- Crank pin of a door latch: it moves a flat steel rod, and a tension spring hooks onto its end.
- Datum: the rod's face towards the hub; distances along the pin, in mm.
- Hub: 3 mm steel plate with a reamed 6 mm hole, from -3.2 to -0.2. In front of it, 2 mm are free.
- Rod: 3 mm thick, with a 6.3 mm eye that must turn freely and be kept on by an E-clip for a 4 mm groove, 0.7 thick.
- Spring: 1.4 mm wire, its hook centred at 10.3. It pulls up to 62 N, square to the pin.
- The joint turns through a quarter at each opening, without grease.
- One per cabinet, 1,500 yearly.

Everything here is round, so the pin is turned from bar in one setting. Brass C360 cuts fast and runs dry against the steel rod.

The stem is 6.03 mm in diameter, a press fit in the hub. A head of 9 mm, 1.5 mm thick, stops it there and keeps 0.5 mm of the free room in front. The same diameter carries the rod with about 0.3 mm of play.

The clip's groove starts at 3.2, just behind the rod, and is 0.8 mm wide. The hook's groove is 1.6 mm wide and centred at 10.3, so the spring can't wander. Both are cut to 4 mm. The pin ends at 13, which leaves a collar behind the hook.

The weakest place is the clip's groove, 7.1 mm from the spring: 62 x 7.1 = 440 N mm on 6.3 mm³ is 70 MPa. Half-hard C360 yields at about 300.

The part in build123d (millimetres):

```python
"""Spring pin."""

from build123d import *

SHEET = 1
PLATE = 3
DOOR_FACE = -68
DOOR_IN = DOOR_FACE + SHEET
BUSH_FLANGE = 2
HUB_Y = DOOR_IN + PLATE + BUSH_FLANGE
ROD_Y = HUB_Y + PLATE + 0.2
ROD_PIN = 6
SPRING_Y = -48.5
CUT = Mode.SUBTRACT
UP = (Align.CENTER, Align.CENTER, Align.MIN)


def round_bar(d, z0, z1, at=(0, 0), mode=Mode.ADD):
    with Locations((*at, z0)):
        Cylinder(d / 2, z1 - z0, align=UP, mode=mode)


def turned(profile):
    with BuildPart() as part:
        with BuildSketch(Plane.XZ):
            Polygon(*profile, align=None)
        revolve(axis=Axis.Z)
    return part.part


def stepped(*steps, bore=0):
    """Round steps (diameter, from, to) along z."""
    with BuildPart() as part:
        for step in steps:
            round_bar(*step)
        if bore:
            Cylinder(bore / 2, 400, mode=CUT)
    return part.part


CLIP_GROOVE, HOOK_GROOVE, SHORT_TIP, PIN_TIP = (PLATE + 0.2, 0.8), (SPRING_Y - ROD_Y - 0.8, 1.6), 5.3, 13  # from the rod's face
STEM_R = ROD_PIN / 2 + 0.015
STEM, SHORT_STEM = [[(STEM_R, tip - 0.4), (STEM_R - 0.3, tip)] for tip in (PIN_TIP, SHORT_TIP)]
CRANK_HEAD = [(4.5, HUB_Y - ROD_Y - 1.5), (4.5, HUB_Y - ROD_Y), (STEM_R, HUB_Y - ROD_Y)]


def grooved_pin(profile, *grooves):
    with BuildPart() as part:
        add(turned([(0, profile[0][1]), *profile, (0, profile[-1][1])]))
        for z, width in grooves:
            add(stepped((2 * ROD_PIN, z, z + width), bore=4), mode=CUT)
    return part.part


result = grooved_pin(CRANK_HEAD + STEM, CLIP_GROOVE, HOOK_GROOVE)
```
